- Covers one side of a classroom robot's electronics bay. Pupils look in through it; a teacher takes it out without tools to reach the plugs, with the lid above still on.
- Datum: middle of the side opening at floor level, x forward.
- Opening: 119 mm long, 90 mm high from floor to lid.
- Upright grooves in the pillars, 3.6 mm wide: the rear one 2.5 mm deep, the front one 11 mm deep.
- A sponge pad, 12 mm thick when free, 3 mm wide and 50 mm high, sits against the deep end of the front groove, at mid-height, and may be squeezed to about half.
- Load: fingers only. Indoors.
- 100 a year.

It has to be clear, flat and cheap with no tool, so I cut it from 3 mm acrylic by laser. That leaves 0.6 mm of play in the grooves.

The catch is in the length. At 124 mm the pane fills the rear groove's 2.5 mm and reaches as far into the front one, where 8.5 mm is left for the pad. The squeezed pad keeps the pane rearward. Pushed forward 2.5 mm, the pane leaves the rear groove; its rear edge then swings out on the play, and the pane draws out backward. The pad is then 6 mm thick, half its free size.

An 18 mm hole takes a fingertip for both moves. It is 44 mm behind the middle, close to the edge that has to come out. The height is 89.4 mm, so the pane stands on the floor with 0.6 mm free under the lid. The corners are rounded to 2 mm.

CAD program (build123d, mm):

```python
"""Window. The origin is the middle of the pane's outer face; x points forward, y up and z into the bay."""

from build123d import *

BASE_Z = 59
BASE_T = 10
FLOOR_T = 8
BODY_H = 98
BODY_Z = BASE_Z + BASE_T
FLOOR_Z = BODY_Z + FLOOR_T
DECK_Z = BODY_Z + BODY_H
OPENING_L = 119
PANE_T = 3
PANE_GROOVE = 2.5
PANE_R = 2
PANE_PLAY = 0.3
PANE_L, PANE_H = OPENING_L + 2 * PANE_GROOVE, DECK_Z - FLOOR_Z - 2 * PANE_PLAY
FINGER_HOLE, FINGER_X = 18, -44

with BuildPart() as pane:
    with BuildSketch():
        RectangleRounded(PANE_L, PANE_H, PANE_R)
        with Locations((FINGER_X, 0)):
            Circle(FINGER_HOLE / 2, mode=Mode.SUBTRACT)
    extrude(amount=PANE_T)

result = pane.part
```
